- The fixed pin on which the tail of an air cylinder swings, low on a machine's column.
- Column: a flat boss, 30 mm across, with an M14x1.5 thread 23 mm deep. The boss face is the datum.
- Cylinder eye: 16 mm bore, 22 mm wide, its middle 16.2 mm out from the boss face. It must turn freely and must not walk off the pin.
- Load: 630 N across the pin, reversing at every stroke.
- The eye has to come off for service while the pin stays in the column.
- Oil mist and dust; 400 a year.

The load hangs outside the column and reverses, so the pin must seat hard and not rock on its thread. It is one turned piece of 42CrMo4, blackened.

A 26 mm collar, 5 mm thick, bears on the boss and spaces the eye off it. Two flats, 22 mm apart, take a spanner. The journal is 15.95 mm in diameter and 22.4 mm long, so the eye has 0.4 mm of end play when a washer is screwed against the pin's end. An M8 thread there takes the screw; undoing it frees the eye and leaves the pin in place.

Behind the collar, an 11.7 mm relief lets the thread run out and the collar seat fully. Even if the collar carried nothing, the relief's far end, 19.2 mm from the eye's middle, would see 630 × 19.2 / 157 mm³ = 77 MPa.

The model, in CadQuery:

```python
"""Pivot pin. It stands on the journal's free end, at z = 0; the collar meets the boss face at z = 27.4, and the thread points up.

PIVOT_FACE, SWING_X and PIVOT_X are the boss face, the eye's middle and the free end on the machine's x axis, which runs into the column.
"""

import cadquery as cq

COARSE = {3: 0.5, 4: 0.7, 5: 0.8, 6: 1, 8: 1.25, 10: 1.5, 12: 1.75, 16: 2}  # ISO 261
EDGE = 0.5

PIVOT_FACE = -64
SWING_X = -80.2
EYE_W = 22
JOURNAL = (15.95, EYE_W + 0.4)
PIN_COLLAR = 26
PIN_FLATS = 22
PIVOT_X = SWING_X - JOURNAL[1] / 2
PIVOT_SEAT = PIVOT_FACE - PIVOT_X
PIVOT_STEPS = [JOURNAL, (PIN_COLLAR, PIVOT_SEAT), (11.7, PIVOT_SEAT + 3), (14, PIVOT_SEAT + 20)]  # from z = 0: (diameter, up to z)
JOURNAL_TAP = (8, 13)  # diameter, thread depth


def spun(points):
    """Revolves (radius, z) points about z."""
    return cq.Workplane("XZ").polyline(points).close().revolve(360, (0, 0), (0, 1))


def turned(steps):
    """Ends and shoulders are chamfered; the edges of grooves are left square."""
    (journal, z1), (collar, z2), (groove, z3), (thread, z4) = steps
    return spun([
        (0, 0),
        (journal / 2 - EDGE, 0),
        (journal / 2, EDGE),
        (journal / 2, z1),
        (collar / 2 - EDGE, z1),
        (collar / 2, z1 + EDGE),
        (collar / 2, z2),
        (groove / 2, z2),
        (groove / 2, z3),
        (thread / 2, z3),
        (thread / 2, z4 - EDGE),
        (thread / 2 - EDGE, z4),
        (0, z4),
    ])


def tapped(d, depth):
    pitch = COARSE[d]
    tip = round(d - pitch + 0.001, 1) / 2
    core_depth = depth + 3 * pitch
    return spun([
        (0, -0.3),
        (d / 2, -0.3),
        (d / 2, depth),
        (tip, depth),
        (tip, core_depth),
        (0, core_depth + 0.36 * tip),
    ])


def flats(across, z):
    return (
        cq.Workplane("XY", origin=(0, 0, z[0]))
        .pushPoints([(0, s * (across / 2 + 10)) for s in (-1, 1)])
        .rect(40, 20)
        .extrude(z[1] - z[0])
    )


pin = (
    turned(PIVOT_STEPS)
    .cut(flats(PIN_FLATS, (JOURNAL[1], PIVOT_SEAT)))
    .cut(tapped(*JOURNAL_TAP))
)

result = pin
```
